If the controller fails, a welding robot's forearm must still stop turning. A dog on its shaft then strikes this pin, which stands radially in the roof of the cast aluminium housing. Radii are from the shaft's axis. The housing has a 10 H7 hole from radius 75 out to a flat outer face at 100. Inside 75 there is free room for the pin to lean 27° either way. The dog sweeps radii 50 to 55, and the shaft's rim beside it turns at 49.75. The blow brings up to about 65 J from either side. The pin may deform, but must not snap, and the force must stay under 9 kN so that the housing doesn't crack. It sits in greasy, closed surroundings, apart from its outer end. Quantity: 1,000 a year.

The pin has to swallow energy at a limited force, so I let it bend plastically. Tempered 42CrMo4 bar is strong and still tough, and it is used as supplied, without hardening. I order it softer than usual, with a yield of at least 850 MPa and a tensile strength of at most 1,050 MPa on its certificate.

With a diameter of 10 mm and a yield of 850 MPa, the pin gives way at 10³/6 × 850 = 142 N m. Once the pin leans, the dog's outer edge bears on it 20 mm below the seat, so the force is 7.1 kN as the bend starts. Bending through 27° takes at least 142 × 0.47 = 67 J, against the 65 J asked.

But the steel hardens as it bends, and ordinary tempered bar of this size has a tensile strength of 1,100 to 1,300 MPa. That would bring the force to about 9.2 to 10.8 kN, over the 9 kN that the housing allows. With the softer bar, the force ends near 10³/6 × 1,050 / 20 = 8.75 kN. Both margins are thin, so one pin from each batch of bar is to be bent through 27° in a press, with the force measured.

The tip ends at radius 50.5. It covers nearly the whole height of the dog and clears the shaft's rim by 0.75 mm. A head, 14 mm across and 3 thick, rests on the outer face and sets that depth. The shank is turned and then ground 0.03 mm oversize for a press fit, with small chamfers to lead it in.

CAD program (build123d, mm):

```python
"""Roll stop pin."""

import math
from build123d import *

PIN_PRESS = 0.03  # the oversize of the pins that are pressed into H7 holes
ROLL_PIN_D, ROLL_PIN_R, ROLL_PIN_HEAD = 10, (50.5, 75, 100), (14, 3)  # radii of the pin's tip, seat and head
SKETCH_PLANES = {"X": Plane.YZ, "Y": Plane.XZ, "Z": Plane.XY}


def plane(axis, at=0):
    """The sketch plane across "X", "Y" or "Z" (or parallel to a given plane) at that place."""
    return SKETCH_PLANES[axis].offset(-at if axis == "Y" else at) if isinstance(axis, str) else axis.offset(at)


def along(axis):
    return plane(axis, 1).origin - plane(axis).origin


def legs(corners):
    """For each corner: its point, the ways to its neighbours, its radius, and 1 if it is convex, else -1."""
    points = [Vector(c[0], c[1]) for c in corners]
    sense = sum(a.cross(b).Z for a, b in zip(points, points[1:] + points[:1]))
    for k, (point, corner) in enumerate(zip(points, corners)):
        back, on = (points[k - 1] - point).normalized(), (points[(k + 1) % len(points)] - point).normalized()
        yield point, back, on, corner[2] if len(corner) > 2 else 0, math.copysign(1, on.cross(back).Z * sense)


def outline(corners, inset=0):
    """The sketch of a polygon with rounded corners, set in all round by inset."""
    turns = []
    for point, back, on, r, convex in legs(corners):
        half, middle = math.radians(back.get_angle(on)) / 2, (back + on).normalized()
        point, r = point + middle * (convex * inset / math.sin(half)), r and max(r - convex * inset, 1)
        turns.append((point + back * (r / math.tan(half)), point + middle * (r / math.sin(half) - r), point + on * (r / math.tan(half))))
    edges = []
    for turn, following in zip(turns, turns[1:] + turns[:1]):
        if turn[0] != turn[2]:
            edges.append(Edge.make_three_point_arc(*turn))
        if turn[2] != following[0]:
            edges.append(Edge.make_line(turn[2], following[0]))
    face = Face(Wire(edges))
    return face if face.normal_at().Z > 0 else -face


def turned(axis, profile, at=(0, 0), mode=Mode.ADD):
    """Revolves a profile about the axis through the point at."""
    origin, way, across = plane(axis).from_local_coords(at), along(axis), plane(axis).x_dir
    section = Plane(origin, across, across.cross(way)) * outline([(d / 2, *rest) for d, *rest in profile])
    revolve(section, Axis(origin, way), mode=mode)


def broken(profile, size=0.4, square=()):
    """A turned profile with a lead-in chamfer on each outer corner, but for those at the places named square."""
    points = []
    for point, back, on, _, convex in legs([(d / 2, z) for d, z in profile]):
        points += [point + back * size, point + on * size] if convex > 0 and point.X and point.Y not in square and abs(back.dot(on)) < 0.01 else [point]
    return [(2 * p.X, p.Y) for p in points]


# 42CrMo4 bar, tempered to a yield of at least 850 MPa and a tensile strength of at most 1,050 MPa, so that the pin bends below 9 kN
ROLL_STOP_PIN = broken([(0, ROLL_PIN_R[0]), (ROLL_PIN_D + PIN_PRESS, ROLL_PIN_R[0]), (ROLL_PIN_D + PIN_PRESS, ROLL_PIN_R[2]), (ROLL_PIN_HEAD[0], ROLL_PIN_R[2]),
                        (ROLL_PIN_HEAD[0], ROLL_PIN_R[2] + ROLL_PIN_HEAD[1]), (0, ROLL_PIN_R[2] + ROLL_PIN_HEAD[1])])

with BuildPart() as pin:
    turned("Z", ROLL_STOP_PIN)

result = pin.part
```
